- Carries a warning disc on top of a lifter's housing, and is pushed up from below by a lever.
- Heights are from the floor, with the disc down.
- Lever: lifts the rod's foot from z = 105 by about 38 mm. The rod must fall back by its own weight.
- Lower guide: an 11.8 mm round hole through a beam, z 157 to 208.
- Upper guide: an opening 8.7 x 8.5 mm in the housing's sheet top, near z = 914.
- Disc: 10 mm thick with a 4.5 mm cross hole, its centre at z = 933. It must not turn.
- A knock from below may lift the rod 42 mm at most; the housing top's underside can serve as a stop.
- The rod is put in from above, through both guides.
- 300 a year, indoors.

A round rod would let the disc turn, so I use square bar, 7.9 mm across the flats. The opening in the housing's top then keeps the disc's heading. Over its corners the bar measures 10.8 mm, which leaves 1 mm of play in the round guide below.

It is S235, sawn to 838 mm and painted black. At 0.41 kg it drops by itself when the lever goes down.

An M4 thread across the bar, 10 mm below its top, takes the disc's screw. The upper stop is a 3 mm cross hole at z = 868 for a spring pin, which meets the underside of the housing's top after 42 mm. The pin is fitted once the rod is in, because with it in place the rod wouldn't pass the upper opening.

The model, in FreeCAD:

```python
"""Flag rod."""

from math import cos, radians, tan

import FreeCAD as App
import Part
from FreeCAD import Vector

COVER = 1.52
HOUSING_TOP = (419, 909)
TOP_SLOPE = 4
FLAG_X = 350
FLAG_D = 38
FLAG_ROD = 7.938
FLAG_RISE = 42
ROCKER_TAIL_Z = 105


def top_z(x):
    """Height of the housing's sloping top."""
    return HOUSING_TOP[1] + (HOUSING_TOP[0] - x) * tan(radians(TOP_SLOPE))


FLAG_Z = top_z(FLAG_X) + FLAG_D / 2 / cos(radians(TOP_SLOPE))
FLAG_ROD_TOP = FLAG_Z + 10
FLAG_PIN_Z = top_z(FLAG_X + 15) - COVER - 1.5 - FLAG_RISE

flag_hole = Part.makeCylinder(
    4 / 2, 2 * FLAG_ROD, Vector(0, -FLAG_ROD, FLAG_Z), Vector(0, 1, 0)
)
pin_hole = Part.makeCylinder(
    3 / 2, 2 * FLAG_ROD, Vector(-FLAG_ROD, 0, FLAG_PIN_Z), Vector(1, 0, 0)
)

rod = Part.makeBox(
    FLAG_ROD,
    FLAG_ROD,
    FLAG_ROD_TOP - ROCKER_TAIL_Z,
    Vector(-FLAG_ROD / 2, -FLAG_ROD / 2, ROCKER_TAIL_Z),
)
upright_edges = [e for e in rod.Edges if e.BoundBox.ZLength > 1]
result = rod.makeFillet(0.5, upright_edges).cut(flag_hole).cut(pin_hole)
Part.show(result)
```
